Two of these go into each wire stripper, one per side, so 100,000 a year. The part keeps a slide, up to 2.7 mm thick, from leaving its channel sideways. x is from the tool's pivot, head toward −x; z from the handles' middle plane.

The slide's bar lies at z −5.2 to −1.2 and its tail at x = −27, moving 8 mm toward −x. A 2 mm thick link at z = 0 pulls the tail and leaves outward at up to 42°, right through the guide's plane. The sideways pull is 107 N in use and 560 N at a stall. From x = −38.5 toward the pivot, body plates leave only z ±5. The back plate also runs on toward −x under the whole guide, with its face at z −5.2.

Wires pass between x −62.5 and −52 above z −0.8. M3 screws sit at x/z −46.3/9.5 and −41.6/1.9. On one side of the tool the upper screw also holds a post whose foot has flats 5.2 mm apart; the guide must stop it turning under 1.6 N·m.

The link has to pass through the guide exactly where the slide needs backing. So the plate ends in two prongs astride the link, 3 mm apart and reaching x = −25.3, past the slide's tail. Their outer edges, at z ±4.8, fit between the body plates.

At a stall, 560 N acts about 11.6 mm from the prongs' root. That is 6.5 N·m on two sections of 3.3 × 3 mm, about 660 MPa. Soft C45 would bend, so the plate is hardened to 45 HRC after stamping.

The rest is a U, open from x −65 to −50.4 above z −1.2, for the wires. A slot 5.3 mm wide and 1 mm deep crosses one face at the upper screw and keys the post's foot. The other side of the tool doesn't use it, but one part then serves both.

The model, in CadQuery:

```python
"""Guide, drawn flat: y here is the tool's z, and z here runs through the thickness from the slotted face."""

import cadquery as cq

FRONT = -38.5
SCREWS = [(-46.3, 9.5), (-41.6, 1.9)]  # x and z
M3_CLEAR = 3.2
GUIDE_T = 3
PRONG_END, PRONG_ROOT, PRONG_OUT, PRONG_IN, GUIDE_R = -25.3, -38.6, 4.8, 1.5, 1.45
PRONGS = [(x, z, GUIDE_R) for x, z in ((PRONG_END, -PRONG_OUT), (PRONG_END, -PRONG_IN), (PRONG_ROOT, -PRONG_IN), (PRONG_ROOT, PRONG_IN), (PRONG_END, PRONG_IN), (PRONG_END, PRONG_OUT), (FRONT, PRONG_OUT))]
GUIDE = [(-71.5, -PRONG_OUT, GUIDE_R), *PRONGS, (-42.2, 7.3, 2), (-42.2, 16.5, 3.6), (-50.4, 16.5, 3.6), (-50.4, -1.2, GUIDE_R), (-65, -1.2, GUIDE_R), (-65, 11, 2), (-67, 13.8, 1.5), (-71.5, 13.8, 2)]
COLLAR_D = 7
SLOT_W = 5.3
SLOT_DEPTH = 1


def screwed_plate(corners, thickness, hole):
    plate = cq.Workplane("XY").polyline([c[:2] for c in corners]).close().extrude(thickness)
    for x, y, radius in corners:
        corner = cq.selectors.NearestToPointSelector((x, y, thickness / 2))
        plate = plate.edges("|Z").edges(corner).fillet(radius)
    screws = cq.Workplane("XY").pushPoints(SCREWS).circle(hole / 2).extrude(thickness)
    return plate.cut(screws)


slot = cq.Workplane("XY").box(2 * COLLAR_D, SLOT_W, 2 * SLOT_DEPTH).translate((*SCREWS[0], 0))

result = screwed_plate(GUIDE, GUIDE_T, M3_CLEAR).cut(slot)
```
